The sliding beam of a telescoping robot arm carries the wrist drum at its front. Measure back from the wrist axis and up from the drum's top face, with the arm drawn in.

- Two rail blocks, tops at 19.4 mm, centres 176.4 and 211.2 mm back; M3 threads, 20 mm across by 15 mm along.
- Drum: M3 threads ±13.5 mm across, 4 and 18 mm back; 3 mm dowels ±13.5 mm, 11 mm back. Cables enter it on the axis.
- The fixed rail and its support, 16 mm wide and 1 to 14.5 mm high, reach forward to 3.5 mm back. Their wider part starts 41 mm back.
- Wrist motor: begins 3.4 mm ahead of the axis.
- Rubber stop: 226.5 mm back, 27 mm up.
- Drive-nut bracket: on top, two M3 screws ±9.5 mm, 157 mm back.
- Cover: 37 mm wide inside. Two M3 screws in each side, 26 mm back, 8.5 and 32.5 mm up.
- Arm's root: a motor plate 33.4 mm up, from 181 mm back, and behind it two cheeks 29 mm apart. The beam slides under the one and between the others.
- Home sensor, fixed beside the rail: 10.4 mm to the right, seen from the front, 119 mm back, its top 8.4 mm up. It needs a 3 x 2 mm magnet 1 mm above it.
- Circuit board: on top, two M2 screws 6.8 mm to the left, 98.3 and 107.8 mm back.
- Flat-cable clamp: on top, one M2.5 screw 7.8 mm to the right, 136 mm back.

Load: 100 N down on the drum. 150 a year.

When the arm is drawn in, the fixed rail runs almost to the wrist axis, exactly where the drum has to be held. The beam's front is therefore a foot that straddles the rail: 36.6 mm wide, with a tunnel 18 mm wide that clears the support by 1 mm a side. Behind it runs a bar, 28.4 x 12.7 mm, over the blocks.

Milled from one piece of 6061-T6, from below, the block seats and the drum seat come out parallel, which keeps the wrist upright.

At the front block's screws the 100 N makes 17 N m. Less two counterbores the section modulus is about 470 mm³, so 36 MPa.

A slot open to the front lets the cables down on the axis. The foot ends 2 mm ahead of the axis, 1.4 mm short of the motor. The bar's rear end meets the rubber stop squarely, so it needs no extra lug there.

The model, in FreeCAD:

```python
"""Inner beam, drawn in. The wrist axis is at x = 0, y = -237 and the drum's top at z = 9.5; the front is toward -y, and +x is the right, seen from the front."""

import math

import FreeCAD as App
import Part
from FreeCAD import Vector

UP = Vector(0, 0, 1)
DOWN = Vector(0, 0, -1)
PITCH = {1.6: 0.35, 2: 0.4, 2.5: 0.45, 3: 0.5, 4: 0.7, 5: 0.8, 6: 1, 8: 1.25}
CLEARANCE = {1.6: 1.8, 2: 2.4, 2.5: 2.9, 3: 3.4, 4: 4.5, 5: 5.5, 6: 6.6}
COUNTERBORE = {2.5: 5, 3: 6, 4: 8, 5: 10, 6: 11}


def both_sides(x, ys, z):
    return [Vector(s * x, y, z) for s in (-1, 1) for y in ys]


ARM_SKIN = 1.21
HALF = 12.7
CORNER_R = 6.5  # inside corners that a half-inch cutter leaves
SENSOR_SPOT = 6
RIBBON_SCREW = [Vector(-3.2, 7, 0)]
PIN_D = 3
PIN_HOLE = 7
PIN_FIT = 0.02
JUNCTION_HOLES = 9.5
NOSE_W = 39.4
NOSE_SCREWS = [(-211, 18), (-211, 42)]
HOOD_PLAY = 0.4  # for the weld and the powder coat
WRIST_Y, DRUM_TOP = -237, 9.5
REACH_STROKE = 150
BEAM_H = 15.88
ROOT_WALL = 7.5
REACH_BLOCK = dict(length=34.7, under=3, top=13, holes=both_sides(10, (-7.5, 7.5), 13))
RAIL_END = -228
REACH_BLOCKS = [RAIL_END + REACH_STROKE + REACH_BLOCK["length"] / 2 + k * 34.8 for k in (0, 1)]
REACH_SENSOR_AT = (10.4, -112)
BUMPER_H = 3
REACH_MAGNET_D, REACH_MAGNET_T, MAGNET_LUG = 3, 2, (8.6, 10)  # the lug's inner face, which passes the fixed rail and its support, and its length
SLIDE_Z, SLIDE_W, SLIDE_REAR = BEAM_H + REACH_BLOCK["top"], 28.4, -ROOT_WALL - BUMPER_H
SLIDE_TOP, SLIDE_SUNK = SLIDE_Z + HALF, 5.7
FOOT_W, FOOT_REAR, FOOT_FRONT, FOOT_TOP, FOOT_SUNK, TUNNEL = NOSE_W - 2 * ARM_SKIN - HOOD_PLAY, -205, -239, 46.5, 13, (18, 25.5)
DRUM_SCREWS, DRUM_PINS = both_sides(13.5, (4, 18), 0), both_sides(13.5, [11], 0)  # about the wrist axis
REACH_NUT_Y = -68.5
BRACKET_SCREWS = both_sides(9.5, [-11.5], 0)
ARM_BOARD_AT = (-6.8, -134)
TRAY_X = 11
TRAY_CLAMPS_Y = (-84, -108)


def block(x0, x1, y0, y1, z0, z1):
    return Part.makeBox(x1 - x0, y1 - y0, z1 - z0, Vector(x0, y0, z0))


def line(a, b):
    return Part.LineSegment(a, b).toShape()


def arc(a, b, c):
    return Part.Arc(a, b, c).toShape()


def drill(part, points, way, d, depth):
    return part.cut([Part.makeCylinder(d / 2, depth, p, way) for p in points])


def tap(part, points, way, thread, depth):
    """A blind tapped hole; its core runs on under the tap."""
    part = drill(part, points, way, thread, depth)
    return drill(part, points, way, thread - PITCH[thread], depth + 2 * PITCH[thread])


def counterbore(part, points, way, thread, sunk, through):
    part = drill(part, points, way, COUNTERBORE[thread], sunk)
    return drill(part, points, way, CLEARANCE[thread], through)


def at(x, y, z, turn=0):
    return App.Placement(Vector(x, y, z), App.Rotation(Vector(0, 0, 1), turn))


def moved_to(frame, points):
    return [frame.multVec(p) for p in points]


JUNCTION_SCREWS = both_sides(JUNCTION_HOLES / 2, [0], 0)


def on_both_flanks(width, places):
    """For each flank: its points and the way into it."""
    return [([Vector(s * width / 2, y, z) for y, z in places], Vector(-s, 0, 0)) for s in (-1, 1)]


REACH_MAGNET = Vector((MAGNET_LUG[0] + SLIDE_W / 2) / 2, REACH_SENSOR_AT[1] - SENSOR_SPOT, BEAM_H + REACH_BLOCK["under"])
ROLL_END = at(TRAY_X, TRAY_CLAMPS_Y[1], SLIDE_TOP)
SLIDE_SCREWS = [Vector(p.x, p.y + y, SLIDE_TOP) for y in REACH_BLOCKS for p in REACH_BLOCK["holes"]]
ARM_BOARD = at(*ARM_BOARD_AT, SLIDE_TOP, -90)


def slide():
    """The slide's plate, which widens to the foot in two round inside corners."""
    corner_x, corner_y = SLIDE_W / 2 + CORNER_R, FOOT_REAR + CORNER_R
    flank_y = corner_y - math.sqrt(CORNER_R**2 - (corner_x - FOOT_W / 2) ** 2)
    bend = CORNER_R * math.sqrt(0.5)
    right = [
        Vector(FOOT_W / 2, FOOT_REAR, SLIDE_Z),
        Vector(FOOT_W / 2, flank_y, SLIDE_Z),
        Vector(corner_x - bend, corner_y - bend, SLIDE_Z),
        Vector(SLIDE_W / 2, corner_y, SLIDE_Z),
        Vector(SLIDE_W / 2, SLIDE_REAR, SLIDE_Z),
    ]
    left = [Vector(-p.x, p.y, p.z) for p in right]
    outline = Part.Wire([
        line(left[0], right[0]),
        line(right[0], right[1]),
        arc(right[1], right[2], right[3]),
        line(right[3], right[4]),
        line(right[4], left[4]),
        line(left[4], left[3]),
        arc(left[3], left[2], left[1]),
        line(left[1], left[0]),
    ])
    return Part.Face(outline).extrude(Vector(0, 0, SLIDE_TOP - SLIDE_Z))


def cable_slot(length, width):
    r, y0, y1 = width / 2, FOOT_FRONT - (length - width) / 2, FOOT_FRONT + (length - width) / 2
    outline = Part.Wire([
        line(Vector(r, y0, 0), Vector(r, y1, 0)),
        arc(Vector(r, y1, 0), Vector(0, y1 + r, 0), Vector(-r, y1, 0)),
        line(Vector(-r, y1, 0), Vector(-r, y0, 0)),
        arc(Vector(-r, y0, 0), Vector(0, y0 - r, 0), Vector(r, y0, 0)),
    ])
    return Part.Face(outline).extrude(Vector(0, 0, FOOT_TOP))


beam = slide()
beam = beam.fuse(block(-FOOT_W / 2, FOOT_W / 2, FOOT_FRONT, FOOT_REAR, DRUM_TOP, FOOT_TOP)).removeSplitter()
beam = beam.cut(block(-TUNNEL[0] / 2, TUNNEL[0] / 2, FOOT_FRONT, FOOT_REAR, DRUM_TOP, TUNNEL[1]))
_, y, z = REACH_MAGNET  # a lug beside the rail holds the home magnet over its sensor
beam = beam.fuse(block(MAGNET_LUG[0], SLIDE_W / 2, y - MAGNET_LUG[1] / 2, y + MAGNET_LUG[1] / 2, z, SLIDE_Z)).removeSplitter()
beam = drill(beam, [REACH_MAGNET], UP, REACH_MAGNET_D + 0.1, REACH_MAGNET_T)
beam = beam.cut(cable_slot(22, 14))  # way for the gripper's cable
beam = counterbore(beam, SLIDE_SCREWS, DOWN, 3, SLIDE_SUNK, HALF)
beam = counterbore(beam, moved_to(at(0, WRIST_Y, FOOT_TOP), DRUM_SCREWS), DOWN, 3, FOOT_SUNK, FOOT_TOP)
beam = drill(beam, moved_to(at(0, WRIST_Y, DRUM_TOP), DRUM_PINS), UP, PIN_D + PIN_FIT, PIN_HOLE)
beam = tap(beam, moved_to(at(0, REACH_NUT_Y, SLIDE_TOP), BRACKET_SCREWS), DOWN, 3, 8.5)
beam = tap(beam, moved_to(ARM_BOARD, JUNCTION_SCREWS), DOWN, 2, 6.5)
beam = tap(beam, moved_to(ROLL_END, RIBBON_SCREW), DOWN, 2.5, 6)
for points, way in on_both_flanks(FOOT_W, NOSE_SCREWS):
    beam = tap(beam, points, way, 3, 6)

result = beam.removeSplitter()
Part.show(result)
```
